Design the cap that passes a hand key's force to a lamp's arm pivot, first through springs and then solidly. Heights are from the face of a thrust washer 22 mm across. A fixed spigot, 10 mm across with six grooves 2.4 mm wide and 8.4 mm across their roots, ends 3.5 mm above that face and must never touch the key's shim. Around it lie two disc springs, 20 mm across, 2.3 mm high together when free and 1.3 mm at 255 N, the force at which solid contact must begin. On top goes a shim, 14 mm outside, 8 mm inside and 0.5 mm thick, under a key turned with up to 0.8 N m and pressing with about 450 N. The cap must not turn with the key, and it shows as a brass-coloured ring. The arm's earth bond to the column runs through washer, springs, cap, shim and key, so the faces where they meet must be bare metal. Make 40,000 a year.

The cap's underside sets the spring force. A pocket 1.3 mm deep and 20.3 mm across holds both springs, and the rim around it meets the washer just as they reach 255 N.

A splined hole with 0.1 mm of play keeps the cap from turning. With the rim down, 2.2 mm of spline is engaged; even if all 0.8 N m came this way, each of the six flanks would see about 18 MPa. With the springs fully released, 1.2 mm is still engaged.

The shim lies in a recess 14.3 mm across and 0.3 mm deep, which centres it and leaves it 0.2 mm proud for the key. The recess floor is 4.2 mm up, 0.7 mm clear of the spigot's end.

Pocket, splines and recess in one small piece suit zinc die casting, with nothing to machine. Outside it narrows from 22 to 15.5 mm, which draws easily from the die. It is brass plated all over, but lacquered only on the outside that shows. Rim, pocket, splined hole and recess are masked, since lacquer there could break the arm's earth bond.

The part in CadQuery (millimetres):

```python
"""Pressure cap."""

import cadquery as cq

CAP_D, CAP_TOP = 22, 15.5
CAP_H, SEAT_DEEP = 4.5, 0.3
DRIVE_D = 10
DRIVE_ROOT = 8.4
SPLINES = 6
SPLINE_W = 2.4
DRIVE_PLAY = 0.1
PLAY = 0.3
KEY_SHIM = (14, 8, 0.5)
DISC_FITTED = 0.65
KEY_SPRING = (20, 10.2)  # 1.15 high when free: 255 N as fitted, and still 190 N with the key eased half a turn
CAP_POCKET = 2 * DISC_FITTED


def drive(play, height):
    splines = (
        cq.Workplane("XY")
        .polarArray((DRIVE_ROOT + play) / 2 + DRIVE_D / 2, 0, 360, SPLINES)
        .rect(DRIVE_D, SPLINE_W - play)
        .extrude(height)
    )
    return cq.Workplane("XY").circle((DRIVE_D + play) / 2).extrude(height).cut(splines)


cap = (
    cq.Workplane("XZ")
    .polyline([(0, 0), (CAP_D / 2, 0), (CAP_D / 2 - 0.1, CAP_POCKET + 0.6), (CAP_TOP / 2, CAP_H), (0, CAP_H)])
    .close()
    .revolve(360, (0, 0, 0), (0, 1, 0))
    .edges("%CIRCLE")
    .edges(">>Z[-2]")
    .fillet(1)
)
cap = cap.cut(cq.Workplane("XY").circle((KEY_SPRING[0] + PLAY) / 2).extrude(CAP_POCKET))
# The key bears on a wide shim, where friction (r 5.6) outweighs the thread's (r 3.1) both ways: rocking the boom cannot walk it off
cap = cap.cut(cq.Workplane("XY", origin=(0, 0, CAP_H)).circle((KEY_SHIM[0] + PLAY) / 2).extrude(-SEAT_DEEP))
cap = cap.cut(drive(DRIVE_PLAY, CAP_H))

result = cap
```
